- Carries the wax dispenser out over a work surface, and closes the arm from below, in the operator's view. 2,000 a year.
- x from the centre line, y forward from the instrument's rear, z above the bench, in mm.
- It hangs from two rails: undersides z 205, M4 threads at ±45, y 34 and 136.
- Arm cover: 70 wide inside. Its lower edge rises forward at 6.5 degrees, to z 178 at y 471.
- Hot outlet block: 56.2 wide, y 408 to 464, underside z 180.5; M4 threads in both sides at y 415/433, z 193, over 2 mm insulating washers. Its 10 mm nozzle points down at y 453.
- A lever assembly, 45 wide, hangs from the block between y 415 and 443.
- Bridge for the cover: 60.2 wide, M4 at y 312/338, z 193. A magnifier may be added there; its weight is open.
- Valve: M4 on the +x side only, y 207/223, z 182.5.
- Two 8 mm snap-in lamps: ±20, y 455.

The dispenser's parts are screwed on from both sides and work through the underside, so the beam is a channel, open at the top. It is laser-cut from 1.9 mm steel with four bends, and powder coated because its underside shows.

- **Channel:** 64 mm wide outside. That leaves 3 mm a side in the cover for screw heads, and 60.2 mm inside for the bridge and for the block with its washers.
- **Slope:** the web follows the cover's edge at 6.5 degrees, while the sides end level at z 200. They are thus 73 mm high at the rear and 23 mm at the tip, where little bending is left.
- **Strength:** each 10 N at the nozzle acts 303 mm ahead of the flanges. That is 3,030 N mm on about 3,200 mm³, or 1 MPa in the channel. The flanges at the front screws see more, to be tested with a magnifier.
- **Flanges:** 130 mm long, turned outward at z 205 to meet both rails.
- **Openings:** 47 x 32 mm for the lever, and 12 mm for the nozzle, so that hot metal doesn't touch the beam. Two 8 mm holes take the lamps.

The model, in OpenSCAD:

```openscad
// Arm beam.

$fn = 96;
eps = 0.01;

SIDES = [-1, 1];
FRAME_T = 1.9;
SUPPORT_L = 170;
RAIL_BOLT_Y = 14;
CROSS_RAIL_Y = 20;
BEAM_Z = 205;
M4_CLEAR = 4.5;
ARM_Y = 471;
ARM_Z = 178;
ARM_ANGLE = 6.5;
BEAM_X = 32;
BEAM_Y = [20, 466];
BEAM_BOLT_X = 45;
SIDE_BOLT_Z = 193;
BEAM_BOLTS = [
    for (y = [CROSS_RAIL_Y + RAIL_BOLT_Y, SUPPORT_L - CROSS_RAIL_Y - RAIL_BOLT_Y], s = SIDES)
        [s * BEAM_BOLT_X, y]
];
INNER_X = BEAM_X - FRAME_T;
BRIDGE_BOLT_Y = [312, 338];
BLOCK_BOLT_Y = [415, 433];
NOZZLE_Y = 453;
NOZZLE_D = 10;
TUBE_Z = 189.5;
VALVE_Y = 215;
VALVE_BOLTS = [[-8, -7], [8, -7]];
VALVE_SCREWS = [for (p = VALVE_BOLTS) [VALVE_Y + p[0], TUBE_Z + p[1]]];
LAMPS = [for (s = SIDES) [s * 20, 455]];
LEVER_X = 22.5;

BEND_R = 2 * FRAME_T;  // outside radius of the bends; the inside radius is FRAME_T
WALL_H = 90;
FLANGE_X = 53;
LAP = 9;

function arc(c, r, from, to, n = $fn / 4) =
    [for (i = [0 : n]) let (a = from + (to - from) * i / n) c + r * [cos(a), sin(a)]];

// An XZ profile, extruded along y.
module along_y(start, end) {
    translate([0, end, 0])
        rotate([90, 0, 0])
            linear_extrude(end - start)
                children();
}

module channel_profile() {
    right = [BEAM_X - BEND_R, BEND_R];
    left = [-right[0], BEND_R];
    polygon(concat(
        [[-BEAM_X, WALL_H]],
        arc(left, BEND_R, 180, 270),
        arc(right, BEND_R, 270, 360),
        [[BEAM_X, WALL_H], [INNER_X, WALL_H]],
        arc(right, FRAME_T, 360, 270),
        arc(left, FRAME_T, 270, 180),
        [[-INNER_X, WALL_H]]
    ));
}

module flange_profile() {
    c = [INNER_X + BEND_R, BEAM_Z - BEND_R];
    polygon(concat(
        [[FLANGE_X, BEAM_Z]],
        arc(c, BEND_R, 90, 180),
        [[INNER_X, BEAM_Z - LAP], [BEAM_X, BEAM_Z - LAP]],
        arc(c, FRAME_T, 180, 90),
        [[FLANGE_X, BEAM_Z - FRAME_T]]
    ));
}

module channel() {
    difference() {
        along_y(BEAM_Y[0] - ARM_Y, BEAM_Y[1] - ARM_Y)
            channel_profile();
        translate([0, 0, -eps])
            linear_extrude(FRAME_T + 2 * eps) {
                translate([0, 429.5 - ARM_Y])
                    offset(r = 1)
                        square([2 * LEVER_X, 30], center = true);
                translate([0, NOZZLE_Y + 0.3 - ARM_Y])
                    circle(d = NOZZLE_D + 2);
                for (p = LAMPS)
                    translate([p[0], p[1] - ARM_Y])
                        circle(d = 8);
            }
    }
}

difference() {
    union() {
        difference() {
            translate([0, ARM_Y, ARM_Z])
                rotate([ARM_ANGLE, 0, 0])
                    channel();
            translate([-100, -50, BEAM_Z - 5])
                cube([200, 600, 100]);
        }
        for (s = SIDES)
            mirror([s < 0 ? 1 : 0, 0, 0])
                along_y(CROSS_RAIL_Y, SUPPORT_L - CROSS_RAIL_Y)
                    flange_profile();
    }
    for (p = BEAM_BOLTS)
        translate([p[0], p[1], BEAM_Z - FRAME_T - eps])
            cylinder(d = M4_CLEAR, h = FRAME_T + 2 * eps);
    for (y = concat(BRIDGE_BOLT_Y, BLOCK_BOLT_Y))
        translate([-BEAM_X - eps, y, SIDE_BOLT_Z])
            rotate([0, 90, 0])
                cylinder(d = M4_CLEAR, h = 2 * BEAM_X + 2 * eps);
    for (p = VALVE_SCREWS)
        translate([INNER_X - eps, p[0], p[1]])
            rotate([0, 90, 0])
                cylinder(d = M4_CLEAR, h = FRAME_T + 2 * eps);
}
```
